The wound core of a small outer-rotor gimbal motor is 7.7 mm high: 21 of these sheets and one closing sheet. Sizes in mm from the axis, x along the first tooth.

- Twelve teeth, each with 60 turns of wire, 0.23 over the enamel, in four layers along 3.9 of tooth. A 0.13 insulating coat goes on first.
- Magnets turn outside at radius 11.3; keep a 0.3 gap.
- Support tube: 8.93 across, with a flat 4.2 from the axis at 150° to x; glued, 0.035 a side.
- The winding arbor must find the first tooth.
- Each tooth carries about 20 µWb, at up to 140 Hz.
- Sheets must hold together before coating, without a separate joining step.
- 420,000 a year.

At 420,000 a year this is work for a progressive die. At 140 Hz, 0.35 mm electrical steel keeps iron losses small, and 22 sheets make 7.7 mm.

The outside is 22 mm, for the 0.3 mm gap. Stems are 1.6 mm wide: 20 µWb over 1.6 × 7.7 mm is 1.6 T, close to saturation, and wider stems would take room from the wire. Between the 12 mm hub and the shoes at 10.2 mm radius, the slots hold the four layers. The slot openings are 1.3 mm, or 1.04 mm after coating, which passes the 0.23 mm wire easily.

Four half-sheared pegs, 0.82 mm across and 0.2 mm high, press into 0.80 mm pits in the next sheet, so the die itself joins the stack. They sit at tooth roots, where the metal runs on into the stem.

The 9 mm bore has the tube's flat at 4.235 mm, and a small notch at the first tooth for the arbor.

The part in build123d (millimetres):

```python
"""Lamination. A sheet with pits below and pegs above, at the roots of four teeth."""

from functools import cache
from math import cos, hypot, radians, sin
from build123d import *

EXIT_ANGLE = -45.0
TEETH = 12
SHEET_T = 0.35
CORE_D, CORE_HUB_D, CORE_BORE = 22.0, 12.0, 9.0
STEM_W, SLOT_OPENING = 1.6, 1.3
SHOE_AT = 10.2  # underside of a tooth's shoe, from the axis
SLOT_R = 0.2
INDEX_NOTCH_D = 0.8  # marks the first tooth, and keys the stack on the winding arbor
INTERLOCKS, INTERLOCK_CIRCLE = 4, 11.0  # half-sheared pegs, each pressed into the next sheet's pit
INTERLOCK_D, INTERLOCK_H, INTERLOCK_PRESS = 0.8, 0.2, 0.02
TOOTH_STEP = 360 / TEETH
FIRST_TOOTH = EXIT_ANGLE - TOOTH_STEP / 2
CORE_PLAY = 0.07  # room for glue in the core's punched bore
FLAT_AT, FLAT_ANGLE = 4.2, 90.0  # the tube's flat, which sets the core's angle; 90 in the motor's own frame, where the first tooth lies at -60, so 150 from that tooth
ON_FLOOR = (Align.CENTER, Align.CENTER, Align.MIN)
OUTWARD = (Align.MIN, Align.CENTER)


def polar(radius, angle, z):
    return (radius * cos(radians(angle)), radius * sin(radians(angle)), z)


@cache
def teeth_outline(coat=0.0):
    """Shoes, stems and hub, with a coat of that thickness in the slots."""
    shoe, stem, hub = SHOE_AT - coat, STEM_W + 2 * coat, CORE_HUB_D / 2 + coat
    with BuildSketch() as outline:
        Circle(CORE_D / 2)
        RegularPolygon(shoe, TEETH, major_radius=False, rotation=TOOTH_STEP / 2, mode=Mode.SUBTRACT)
        with PolarLocations(shoe, TEETH, start_angle=TOOTH_STEP / 2):
            Rectangle(CORE_D / 2 - shoe, SLOT_OPENING - 2 * coat, align=OUTWARD, mode=Mode.SUBTRACT)
        with PolarLocations(0, TEETH):
            Rectangle(shoe, stem, align=OUTWARD)
        Circle(hub)
        fillet([v for v in outline.vertices() for r in (hub, hypot(shoe, stem / 2)) if abs(hypot(v.X, v.Y) - r) < 1e-4], SLOT_R - coat)
    return outline.sketch


def core_bore():
    """The bore with its flat and its index notch."""
    with BuildSketch() as bore:
        Circle(CORE_BORE / 2)
        with PolarLocations(FLAT_AT + CORE_PLAY / 2, 1, start_angle=FLAT_ANGLE - FIRST_TOOTH):
            Rectangle(CORE_BORE / 2, CORE_BORE, align=OUTWARD, mode=Mode.SUBTRACT)
        with Locations((CORE_BORE / 2, 0)):
            Circle(INDEX_NOTCH_D / 2)
    return bore.sketch


INTERLOCK_PLACES = [polar(INTERLOCK_CIRCLE / 2, TOOTH_STEP + k * 360 / INTERLOCKS, 0) for k in range(INTERLOCKS)]

with BuildPart() as lamination:
    extrude(teeth_outline(), amount=SHEET_T)
    extrude(core_bore(), amount=SHEET_T, mode=Mode.SUBTRACT)
    with Locations(*INTERLOCK_PLACES):
        Cylinder(INTERLOCK_D / 2, INTERLOCK_H, align=ON_FLOOR, mode=Mode.SUBTRACT)
        with Locations((0, 0, SHEET_T)):
            Cylinder((INTERLOCK_D + INTERLOCK_PRESS) / 2, INTERLOCK_H, align=ON_FLOOR)

result = lamination.part
```
